A motor's holding brake squeezes a thin disc that turns with the shaft, and this is the disc's body, needed 20,000 times a year. It slides along a hub with ten parallel teeth, 5 mm wide, 37 mm across their tips and 31 mm across their roots, and carries a friction ring on each face, 94 mm outside and 72 mm inside. Three posts of 7.5 mm stand round it at radius 52; before the hub enters they are all that keeps the disc near the axis, and it must stay within 1 mm. The brake slips at about 12 N m, and rotary play at the hub should stay below 0.3°.

Play matters most, and it is set by how well the toothed hole is cut. Fine-blanking hole and rim in one stroke gives a repeatable profile and a true rim, and soft DC01 strip cuts cleanly.

Tooth spaces are 5.06 mm wide, within 0.01 mm either way. The 0.06 mm of play is worth about 0.2° at the flanks, and the disc still slides freely. The limit of 0.3° is reached at 0.089 mm, so spaces of 5.08 mm would let hole and hub together err by only 0.009 mm, which plain stamping doesn't hold. The hub's designer is asked to keep the teeth at 5 mm within 0.01 mm either way too; the play then stays between 0.04 and 0.08 mm, or 0.27° at most.

The body is 2 mm thick. At 12 N m each tooth carries 12,000 / (17 × 10) = 71 N, which is some 19 MPa on its flat flank if all ten share.

The rim is 95.6 mm across, a little more than the friction rings need. That leaves 0.45 mm to each post. A loose disc comes to rest between two posts, 0.9 mm off the axis at most, where the hub can still pick it up. Phosphate prepares the faces for the rings' adhesive.

The model, in CadQuery:

```python
"""Disc carrier."""

import cadquery as cq

CARRIER_D = 95.6
CARRIER_T = 2
SPLINES = 10
SPLINE_D = 37
SPLINE_ROOT_D = 31
SPLINE_W = 5
SPLINE_PLAY = 0.06  # the spaces are fine-blanked within 0.01 either way


def spline(play=0):
    teeth = (
        cq.Workplane("XY")
        .polarArray(SPLINE_D / 2 - 2, 0, 360, SPLINES)
        .rect(4 + 3 * play, SPLINE_W + play)
        .extrude(CARRIER_T)
    )
    return (
        cq.Workplane("XY")
        .circle(SPLINE_ROOT_D / 2 + play)
        .extrude(CARRIER_T)
        .union(teeth)
        .edges("|Z")
        .fillet(0.7)
        .rotate((0, 0, 0), (0, 0, 1), 180 / SPLINES)
    )


teeth = spline(SPLINE_PLAY)
carrier = cq.Workplane("XY").circle(CARRIER_D / 2).extrude(CARRIER_T).cut(teeth)

result = carrier
```
